- A wheel of a small walking horse. It rolls forwards freely; a ratchet disc fixed to its inner face stops it from turning back.
- It turns on a 2 mm steel axle, 15 mm above the table.
- The leg's inner face and the ratchet's outer face are 2.7 mm apart, and the wheel needs 0.2 mm of that to run free.
- Two self-tapping screws, 2.3 × 4.5 mm, come through the 2.5 mm ratchet, 8.5 mm to each side of the axle. They must not reach the leg.
- When locked, it holds up to 0.8 N at the tread.
- Indoor tables; some spilt water.
- 80,000 a year, at the lowest cost.

A plain disc cut by laser from 2.5 mm plywood fills the gap and leaves the 0.2 mm to run. The axle height sets its diameter at 30 mm. The tread is the bare cut edge: a tyre would be another piece to buy and fit, and 0.8 N is little to hold. Grip on a polished table has to be tried.

The axle hole is 2.2 mm, free on the 2 mm rod.

The two pilots are 1.8 mm, so a 2.3 mm screw cuts 0.25 mm into the wood on each side. The screw has 2 mm left after the ratchet and ends 0.5 mm short of the wheel's outer face. Locked, the wheel passes 0.8 × 15 = 12 N mm through two screws 17 mm apart, about 0.7 N each.

The part in CadQuery (millimetres):

```python
"""Wheel."""

import cadquery as cq

T = 2.5  # basswood model plywood
RUNNING_HOLE = 2.2  # turns freely on the 2 mm axle
WHEEL_D = 30
SCREW_R = 8.5  # each screw cuts its thread in ratchet and wheel, and ends short of the face that runs on the leg
PILOT_D = 1.8  # the finest hole that the beam cuts in this sheet

result = (
    cq.Workplane("XY")
    .circle(WHEEL_D / 2)
    .circle(RUNNING_HOLE / 2)
    .pushPoints([(SCREW_R, 0), (-SCREW_R, 0)])
    .circle(PILOT_D / 2)
    .extrude(T)
)
```
